Inside the robot waitress's right arm, a hidden frame must carry half the tray. The plastic arm around it carries nothing.

Positions are given as distance to the right of the robot's middle, distance ahead, and height. At the shoulder, a steel flange with a 25.3 mm bore is to be welded on. It lies between 92 and 98 mm right, its axis level at 1,192 mm, and the bracket behind it has a 25.4 mm hole to centre the frame's end. The arm shell's middle line runs from (183, 0, 1192) by the elbow (159, 75, 880) to the wrist (121, 319, 1022). At the wrist the shell is 41 mm high and 51 mm wide inside.

At the hand, a 44 mm wide plate is to be welded on top. Its underside is at 1,050 mm, and it points forward and 10 degrees inward, from 70 mm behind the wrist to 116 mm ahead of it. Load: 50 N down at 455 mm ahead, or 100 N if one arm takes it all. 200 a year.

A single bent tube follows the arm from shoulder to palm without a joint. It is mild steel, 25 x 2 mm, which welds easily to the flange and the plate and is powder-coated after that.

Three bends, all with a 50 mm radius, need one set of bending tools: at the shoulder, the elbow and the heel of the hand. The tube starts 88 mm from the middle, so 4 mm stand through the flange and centre it in the bracket. At the wrist, 8 mm remain above and below the tube inside the shell, and 13 mm at its sides.

The palm's axis is 1,037.5 mm up, so the tube touches the plate's underside. About 39 mm of straight tube lie there for the weld.

The highest bending is just below the shoulder: 50 N x 0.44 m = 22 N m. With a section modulus of 770 mm3 that is 29 MPa, or 57 MPa if one arm takes the whole load.

The part in CadQuery (millimetres):

```python
"""Right arm core. x runs to the robot's left and y backward, so distances to the right and ahead are negative here; z is the height."""

import math
import cadquery as cq

SHOULDER_X, SHOULDER_Z, ARM_TOE, ARM_LEAN = 183, 1192, 10, 2
UPPER_ARM, UPPER_ANGLE, FOREARM, FOREARM_ANGLE = 322, 14, 285, 30
CORE_D, CORE_WALL, CORE_BEND, CORE_PILOT, CORE_PALM = 25, 2, 50, 4, 52
FLANGE_X = 92
HAND_PLATE_T = 4
TRAY_Z = 1054


def turn(axis, angle):
    return cq.Location(cq.Vector(0, 0, 0), cq.Vector(*axis), angle)


def arm_plane(side):
    """An arm's parting plane at its shoulder: x along the forearm, z toward the robot's right."""
    shoulder = cq.Location(cq.Vector(side * SHOULDER_X, 0, SHOULDER_Z))
    upright = cq.Location(cq.Plane((0, 0, 0), (0, -1, 0), (-1, 0, 0)))
    return shoulder * turn((0, 0, 1), -side * ARM_TOE) * turn((0, 1, 0), side * ARM_LEAN) * upright * turn((0, 0, 1), FOREARM_ANGLE)


ELBOW_BEND = 90 - UPPER_ANGLE + FOREARM_ANGLE
UPPER_WAY = cq.Vector(math.cos(math.radians(ELBOW_BEND)), -math.sin(math.radians(ELBOW_BEND)), 0)
ELBOW = UPPER_WAY * UPPER_ARM
WRIST = ELBOW + cq.Vector(FOREARM, 0, 0)


def arm_point(side, p):
    return cq.Vector(*(arm_plane(side) * cq.Location(p)).toTuple()[0])


def hand_plane(side):
    """At the wrist: x forward, z up."""
    angle = math.radians(-90 - side * ARM_TOE)
    return cq.Plane(arm_point(side, WRIST), (math.cos(angle), math.sin(angle), 0), (0, 0, 1))


def core_corners(side):
    """The corners of an arm core's centre line: bracket, shoulder, elbow, heel and palm."""
    shoulder, elbow, wrist = (arm_point(side, p) for p in (cq.Vector(0, 0, 0), ELBOW, WRIST))
    heel = wrist + (wrist - elbow) * ((TRAY_Z - HAND_PLATE_T - CORE_D / 2 - wrist.z) / (wrist - elbow).z)
    return [cq.Vector(side * (FLANGE_X - CORE_PILOT), 0, SHOULDER_Z), shoulder, elbow, heel, heel + hand_plane(side).xDir * CORE_PALM]


def rounded_path(corners, radius):
    """Straights and arcs along the corners, as (start, middle, end) of each arc."""
    arcs = []
    for a, p, b in zip(corners, corners[1:], corners[2:]):
        come, go = (p - a).normalized(), (b - p).normalized()
        half = come.getAngle(go) / 2
        arcs.append((p - come * (radius * math.tan(half)), p + (go - come).normalized() * (radius * (1 / math.cos(half) - 1)), p + go * (radius * math.tan(half))))
    return arcs


side = -1

corners = core_corners(side)
edges = []
at = corners[0]
for start, middle, end in rounded_path(corners, CORE_BEND):
    edges.append(cq.Edge.makeLine(at, start))
    edges.append(cq.Edge.makeThreePointArc(start, middle, end))
    at = end
edges.append(cq.Edge.makeLine(at, corners[-1]))
path = cq.Wire.assembleEdges(edges)

result = (
    cq.Workplane(cq.Plane(corners[0], (0, 1, 0), (side, 0, 0)))
    .circle(CORE_D / 2)
    .circle(CORE_D / 2 - CORE_WALL)
    .sweep(path)
)
```
